Two wide-angle cameras look out through the front sheet of our tug. Each needs a trim piece outside that protects the lens's edge and hides the raw hole, without showing up in the picture.

Datum is the lens's axis on the outside of the sheet. The hole in the sheet is 13 mm. The lens barrel is 12 mm across; its rim stands 3 mm out of the sheet, and the domed glass rises 1 mm further. The camera body sits behind the sheet and has four M2.5 threads at (-6, 9), (6, -9), (11.5, 11.5) and (-11.5, -11.5). The screws come from outside through your part and the sheet, and hold the camera too. Heads are 4.7 mm across. The tug works indoors and brushes against cartons. Make it for 300 a year.

Thickness is settled by the lens. At 3 mm the face is level with the barrel's rim, so the rim is protected while the domed glass still looks over the trim's face. The screw heads stand about 1.4 mm above that face, so a test picture must show whether they appear at its edge.

The centre hole is 12.4 mm, which leaves 0.2 mm round the barrel and covers the 13 mm hole in the sheet. Four 2.9 mm holes take the M2.5 screws, which clamp trim, sheet and camera together.

The outer two screws lie 16.3 mm from the middle, and their heads reach 18.6 mm. An octagon 39.7 mm across its flats, turned by 10 degrees, holds them with 1.6 mm to spare at the nearest flat. Its corners are rounded at 8 mm, so none of them is sharp. That rounds only the outline: a square front edge would stand 3 mm above the sheet, and a carton that brushes past could catch on it. So this edge has a 1 mm chamfer all round, which still leaves the screw heads their full seat, with 0.6 mm of flat face to spare.

It is printed in PA12 powder and dyed. The part is flat and small, many fit in one build, and a mould would hardly pay at this number.

CAD program (FreeCAD, mm):

```python
"""Bezel."""

import math

import FreeCAD as App
import Part
from FreeCAD import Vector

BEZEL_D = 42
BEZEL_T = 3
BEZEL_CHAMFER = 1  # round the front edge, so that cartons don't catch on it
BEZEL_SCREWS = [(-6, 9), (6, -9), (11.5, 11.5), (-11.5, -11.5)]


def holes(shape, points, d, depth):
    return shape.cut([Part.makeCylinder(d / 2, depth, Vector(x, y, 0)) for x, y in points])


corners = []
for i in range(8):
    angle = math.radians(10 + i * 45)
    corners.append(Vector(math.cos(angle), math.sin(angle), 0) * (BEZEL_D / 2 + 0.5))
flat = Part.Face(Part.makePolygon(corners + corners[:1]))
bezel = flat.extrude(Vector(0, 0, BEZEL_T))
bezel = bezel.makeFillet(8, [e for e in bezel.Edges if abs(e.CenterOfMass.z - BEZEL_T / 2) < 0.01])
front = [e for e in bezel.Edges if e.CenterOfMass.z > BEZEL_T - 0.01]
bezel = bezel.makeChamfer(BEZEL_CHAMFER, front)  # before the holes, whose edges stay square
bezel = holes(bezel, [(0, 0)], 12.4, BEZEL_T)
bezel = holes(bezel, BEZEL_SCREWS, 2.9, BEZEL_T)

result = bezel
Part.show(result)
```
